Behind the right column of a benchtop machine, the side and a strip of the deck are still open, and a cover must close them that can be put on from above after everything else stands. Taking the bed plate's side edge, the column's rear face and the bench as zero, it meets M4 threads in that edge at 8.5 and 104.5 back and 21 up, a lifting post 99.5 back and 20.5 inward, whose top is at 163.5 with a spigot 14.5 across and 1.5 high, and the main deck's edge 41.8 inward. It also carries three air fittings with 10 mm necks, 20.5 inward at 16.5, 36.5 and 57.5 back, used by hand in a dry workshop; the machine ends 122.5 behind the column, and 200 covers are needed a year. The column's rear face has M4 screws 17.5 inward at 177 and 347 up, with heads 8 across and 3.1 high; the lower one is driven only when the cover is on.

Only hand forces on the air fittings act here, so 1.5 mm steel sheet is enough. It is laser cut, bent once and powder coated.

The single bend gives a side wall 150 mm high and a top 43 mm wide, with an outside radius of 10 mm. With no third side, the piece comes in from behind, under the column's upper screw, and drops straight down past the column. The lower screw must still be out, or its head would catch the top's edge by 2.8 mm. A 16 mm hole falls over the 14.5 mm spigot and places the top, which lies level with the spigot's end, so a lifting eye can be screwed in without taking the cover off. Two M4 screws then hold the wall at its foot.

The three fittings get holes of 10.2 mm in one line. The piece is 122.2 mm long, which leaves 0.3 mm to the column for the coating and small errors.

CAD program (OpenSCAD, mm):

```openscad
// Right rear corner, in the machine's frame: the bed plate's side edge is at x = 341.5, the column's rear face at y = 469.5 and the bench at z = 0; inward is -X, back is +Y.

$fn = 96;
eps = 0.01;

CLEARANCE_M4 = 4.5;
SKIN = 1.5;
SEAM_GAP = 0.3;
FOOT_H = 15;
BED_T = 12;
HALF = 343;
DECK = 165;
DECK_R = 10;
REAR = 592;
EDGE_Z = FOOT_H + BED_T / 2;
CORNER_SCREWS = [for (y = [478, 574]) [y, EDGE_Z]];
CORNER_IN = 300;  // where the rear corners meet the deck
LIFT_X = 321;
LIFT_Y = 569;
LIFT_HOLE = 16;
NEEDLE_VALVES = [for (y = [506, 527]) [321, y]];
DECK_OUTLET = [[321, 486]];
FITTING_D = 10;
COLUMN_Y = 408;
CORE_W = 120;

COLUMN_GAP_REAR = COLUMN_Y + (CORE_W + 2 * SKIN + 2 * SEAM_GAP) / 2;
fittings = concat(NEEDLE_VALVES, DECK_OUTLET);

// The area under the bend, `inset` from the outer faces and `past` beyond the sheet's ends.
module bend_area(inset = 0, past = 0) {
    r = DECK_R - inset;
    polygon(concat(
        [[CORNER_IN - past, FOOT_H - past], [HALF - inset, FOOT_H - past]],
        [for (i = [0 : 24])
            [HALF - DECK_R + r * cos(i * 90 / 24), DECK - DECK_R + r * sin(i * 90 / 24)]],
        [[CORNER_IN - past, DECK - inset]]
    ));
}

// The section of the folded sheet, with z along y.
module folded() {
    difference() {
        bend_area();
        bend_area(inset = SKIN, past = 1);
    }
}

// A hole down from z = 0 through the skin.
module bore(d) {
    translate([0, 0, -SKIN - eps])
        cylinder(d = d, h = SKIN + 2 * eps);
}

module corner() {
    difference() {
        translate([0, REAR, 0])
            rotate([90, 0, 0])
                linear_extrude(height = REAR - COLUMN_GAP_REAR)
                    folded();

        for (p = CORNER_SCREWS)
            translate([HALF, p[0], p[1]])
                rotate([0, 90, 0])
                    bore(CLEARANCE_M4);

        translate([LIFT_X, LIFT_Y, DECK])
            bore(LIFT_HOLE);

        for (p = fittings)
            translate([p[0], p[1], DECK])
                bore(FITTING_D + 0.2);
    }
}

corner();
```
